The payload of a drone is fed by a converter module that gives up to 63 W and sheds about 7 W as heat. It sits in a U-shaped metal case, 37.4 mm long and 60 mm wide over its two side walls, which leaves the top and two sides open; design the cover that closes them. From the module's top face, the case's walls end 1.2 mm below and its base lies 39 mm below. The top face has two M3 threads, 14 mm to each side of the centre along the 60 mm width. Two voltage trimmers are reached from the side, 12 and 21 mm from the centre and 28 and 30 mm down. The box hangs in the open air, in dry weather with an occasional light shower. Fifty are needed a year.

Three open faces are closed by one strip of sheet bent to a U. I use 1 mm 5052, which bends well, weighs little and conducts heat.

The cover is 60 mm long to match the case, and 38 mm wide inside, so it slides over the 37.4 mm case with 0.3 mm a side. It bears on the module's top face, where two M3 screws clamp it, so some of the heat passes straight into the sheet.

Air takes the rest. Each side has a row of eleven slanted slots, 7 x 1.6 mm, and 23 holes of 1.6 mm, together about 160 mm² a side. All are cut with the blank, before bending. Two 4 mm holes let a screwdriver reach the trimmers; they are cut in both sides.

The vents don't keep rain out, so a shower test is needed.

The part in build123d (millimetres):

```python
"""Converter cover, drawn upside down: z = 0 is the outside of its top, 1 mm above the module's top face, and Z runs down the sides."""

from build123d import *

CUT = Mode.SUBTRACT
M3_CLEAR = 3.4
BOX = (40, 60, 40)
BOX_T = 1
LID_SCREWS = [(0, -14), (0, 14)]


def boss(d, z0, z1, at=((0, 0),), plane=Plane.XY, mode=Mode.ADD):
    with BuildSketch(plane.offset(z0)) as sketch:
        with Locations(*at):
            Circle(d / 2)
    extrude(sketch.sketch, z1 - z0, dir=plane.z_dir, mode=mode)


def holes(d, z0, z1, at=((0, 0),), plane=Plane.XY):
    boss(d, z0, z1, at, plane, CUT)


def slots(length, width, z0, z1, at=((0, 0),), angle=0, plane=Plane.XY, mode=CUT):
    with BuildSketch(plane.offset(z0)) as sketch:
        with Locations(*at):
            SlotOverall(length, width, rotation=angle)
    extrude(sketch.sketch, z1 - z0, dir=plane.z_dir, mode=mode)


def channel(width, height, length, plane):
    """A U of sheet that stands on z = 0."""
    with BuildSketch(plane) as section:
        for inset, mode in ((0, Mode.ADD), (BOX_T, CUT)):
            with Locations((0, height)):
                RectangleRounded(width - 2 * inset, 2 * (height - inset), 2 * BOX_T - inset, mode=mode)
        with Locations((0, 2 * height)):
            Rectangle(2 * width, 2 * height, mode=CUT)
    extrude(section.sketch, length / 2, both=True)


LOUVRES, LOUVRE = [(4.5 * k, 11) for k in range(-5, 6)], (7, 1.6, 60)
PERFORATIONS = [(5 * k, 23) for k in range(-1, 5)] + [(5 * k, 36) for k in range(-4, 5)] + [(y, z) for y in (-26, 26) for z in (18, 24, 30, 36)]
PERFORATION_D, TRIMMER_D, TRIMMERS = 1.6, 4, [(12, 29), (21, 31)]

with BuildPart() as part:
    channel(BOX[0], BOX[2], BOX[1], Plane.XZ)
    holes(M3_CLEAR, 0, BOX_T, LID_SCREWS)
    slots(*LOUVRE[:2], -BOX[0], BOX[0], LOUVRES, LOUVRE[2], Plane.YZ)
    holes(PERFORATION_D, -BOX[0], BOX[0], PERFORATIONS, Plane.YZ)
    holes(TRIMMER_D, -BOX[0], BOX[0], TRIMMERS, Plane.YZ)

result = part.part
```
